At the top of each column of a walking trainer, an upright stainless tube, 30 mm outside and 24 mm inside, must be joined to a horizontal stainless tube of 40 mm diameter whose axis is 32 mm above the upright tube's end. That end is the datum. The joint passes on up to 1,200 N downward and a 180 N m bending moment, and is permanent. Inside the upright tube a gas spring pushes up with 100 N. Its cylinder, 22 mm across, ends 20 mm below the datum with a plain 8 mm pin, 10 mm long, which must find its own way in, because nobody can see it during assembly. The joint is in view and wiped daily. Two per machine make 160 a year.

Both tubes are stainless and the joint is permanent, so this is a welded piece in 304. It is turned from bar, with one milled cut.

A 23.8 mm spigot, 20 mm long, centres it in the upright tube. Above the tube's end the body is 36 mm across, so a 3 mm shoulder all round gives the weld a place; its outer edge is chamfered by 1 mm, which leaves 2 mm flat. A saddle of 20 mm radius is milled across the top to fit the horizontal tube. Its lowest point is 12 mm above the tube's end.

The spigot's lower face is the gas spring's seat. The cylinder stands against it, and its pin enters an 8.2 mm hole, 12 mm deep. The hole opens in a funnel 14 mm wide, which catches the pin as the column is lowered over it. About 17.5 mm of metal remains between the point of this hole and the saddle.

The model, in build123d:

```python
"""Column socket."""

import math
from build123d import *

WELD_GAP = 0.2
UPPER_BORE = 24
TOP_Z = 1000
SOCKET_D, SOCKET_Z, SOCKET_SPIGOT = 36, 968, 20
GAS_SEAT = (8.2, 12, 14)
SIDE_D = 40
UP = (Align.CENTER, Align.CENTER, Align.MIN)
X = Vector(1, 0, 0)
Z = Vector(0, 0, 1)


class Via(tuple):
    """A point that an arc of an outline passes through."""


def outline(*corners):
    """A face through corners (x, y). A third number rounds that corner, or chamfers it if negative."""
    edges, sharp = [], [i for i, c in enumerate(corners) if not isinstance(c, Via)]
    for i, k in zip(sharp, sharp[1:] + [len(corners)]):
        points = [Vector(*corners[n % len(corners)][:2]) for n in range(i, k + 1)]
        edges.append(Edge.make_three_point_arc(*points) if len(points) == 3 else Edge.make_line(*points))
    face = Face(Wire(edges))
    for x, y, size in (c for c in corners if len(c) == 3 and c[2]):
        vertex = min(face.vertices(), key=lambda v: math.hypot(v.X - x, v.Y - y))
        face = face.fillet_2d(size, [vertex]) if size > 0 else face.chamfer_2d(-size, -size, [vertex])
    return face if face.normal_at().Z > 0 else -face


def half(*corners):
    """The half section (radius, z) of a round piece."""
    return Plane.XZ * outline(*corners)


def at(point, z=Z, x=None):
    return Location(Plane(origin=point, z_dir=z, x_dir=x))


def boss(point, way, d, length, mode=Mode.ADD):
    with Locations(at(point, way)):
        Cylinder(d / 2, length, align=UP, mode=mode)


def hole(point, way, d, depth):
    boss(point, way, d, depth, Mode.SUBTRACT)


def drilled(point, way, d, depth):
    """A blind hole that ends in the drill's point."""
    hole(point, way, d, depth)
    with Locations(at(Vector(point) + way * depth, way)):
        Cone(d / 2, 0, 0.3 * d, align=UP, mode=Mode.SUBTRACT)


def gas_seat(z, way):
    """A gas spring's end finds its hole by the funnel."""
    d, deep, mouth = GAS_SEAT
    drilled((0, 0, z), way, d, deep)
    with Locations(at((0, 0, z), way)):
        Cone(mouth / 2, 0, mouth / 2, align=UP, mode=Mode.SUBTRACT)


spigot, high = (UPPER_BORE - WELD_GAP) / 2, TOP_Z - SOCKET_Z
with BuildPart() as socket:
    revolve(half((0, -SOCKET_SPIGOT), (spigot, -SOCKET_SPIGOT, -1), (spigot, 0), (SOCKET_D / 2, 0, -1), (SOCKET_D / 2, high - 12), (0, high - 12)), Axis.Z)
    hole((-SOCKET_D, 0, high), X, SIDE_D, 2 * SOCKET_D)
    gas_seat(-SOCKET_SPIGOT, Z)

result = socket.part
```
